Please design the plate between a small motor and its gear train. Datum: the motor's face and axis, z toward the gears.

- Motor: nose 6.45 across, 1.5 high; M2 threads 2 deep at (0, ±8.5), for M2 × 4 pan screws with heads 4 across.
- Two gear pins at (6.24, 0) and (4.19, 5.89): seats 2.02 across from z = 0.2 to 2.8, then a collar 2.8 across.
- On the first pin a gear 8.96 across starts at z = 3.1; on the second, a spacer 3 across.
- Sleeve: 25 outside, 23.8 bore, starting at z = 3.5.
- Two M2 tie screws come from the far side at ±(4.87, −6.96), with tips at z = 1.9.

The motor's pinion, 5.12 across, turns in the middle. A stalled wheel puts up to 45 N across a pin. Greased, indoors, 4,000 a year.

The pins' positions set the gear centres, so their holes matter most. I turn the plate from brass, then cut recesses, pin holes and screw holes in one set-up on the mill, so they share one position error. Nickel plating finishes it.

It is 25 mm across and 3.5 mm thick, with a 23.75 mm spigot, 0.8 mm high, that centres the sleeve. The 6.5 mm bore centres on the motor's nose and lets the pinion through.

The first gear starts below the spigot's top, so it runs in a recess 9.6 mm across and 1.5 mm deep; a 4.5 mm recess takes the spacer. Their floors at z = 2.8 are what the pins' collars stop on. Pin holes are 2 mm H7, tight on the 2.02 mm seats.

Counterbores 2.3 mm deep sink the motor screws' heads below the spigot's top. The tie screws get M2 threads right through, with 2.4 mm engaged.

The model, in CadQuery:

```python
"""Rear plate. Origin: the face that lies on the motor."""

from math import acos, cos, degrees, radians, sin
import cadquery as cq

M2 = 2
M2_CLEAR = 2.2
BOX_D = 25
REAR_T = 3.5
SEAM = 0.1
SPIGOT_D = 23.75
SPIGOT_H = 0.8
RECESS_DS, RECESS_DEPTH = (9.6, 4.5), 1.5  # in the rear plate, round each pin
SCREW_PCD, TIE_ANGLE = 17, 125  # face of a 25 mm gearmotor and of a 310 motor
MOTOR_PILOT, HEAD_BORE, HEAD_DEPTH = 6.5, 4.4, 2.3
LEAD_IN = 0.3
EDGE = 0.1
PIN_HOLE = 2
CENTRES = 6.24
OUTER_PIN_R = 7.23  # from the motor's axis to the second pin; the gear on that pin clears the motor's pinion, the train's last gear and the sleeve by 0.2


def polar(radius, angle):
    return radius * cos(radians(angle)), radius * sin(radians(angle))


PINS = [(CENTRES, 0), polar(OUTER_PIN_R, degrees(acos(OUTER_PIN_R / 2 / CENTRES)))]  # CENTRES apart
FACE_SCREWS = [(0, way * SCREW_PCD / 2) for way in (-1, 1)]
TIE_SCREWS = [polar(way * SCREW_PCD / 2, TIE_ANGLE) for way in (-1, 1)]


r, spigot, bore, top = BOX_D / 2, SPIGOT_D / 2, MOTOR_PILOT / 2, REAR_T + SPIGOT_H
plate = (
    cq.Workplane("XZ")
    .polyline([(bore + LEAD_IN, 0), (r - SEAM, 0), (r, SEAM), (r, REAR_T - SEAM), (r - SEAM, REAR_T), (spigot, REAR_T), (spigot, top - LEAD_IN),
               (spigot - LEAD_IN, top), (bore, top), (bore, LEAD_IN)])
    .close()
    .revolve(360, (0, 0, 0), (0, 1, 0))
    .copyWorkplane(cq.Workplane("XY", origin=(0, 0, top)))
    .pushPoints(FACE_SCREWS)
    .cboreHole(M2_CLEAR, HEAD_BORE, HEAD_DEPTH)
    .pushPoints(TIE_SCREWS)
    .cskHole(M2, M2 + 2 * EDGE, 90)
)
for pin, recess_d in zip(PINS, RECESS_DS):
    plate = plate.pushPoints([pin]).circle(recess_d / 2).cutBlind(-RECESS_DEPTH)

result = (
    plate.copyWorkplane(cq.Workplane("XY", origin=(0, 0, top - RECESS_DEPTH)))
    .pushPoints(PINS)
    .cskHole(PIN_HOLE, PIN_HOLE + 2 * EDGE, 90)
)
```
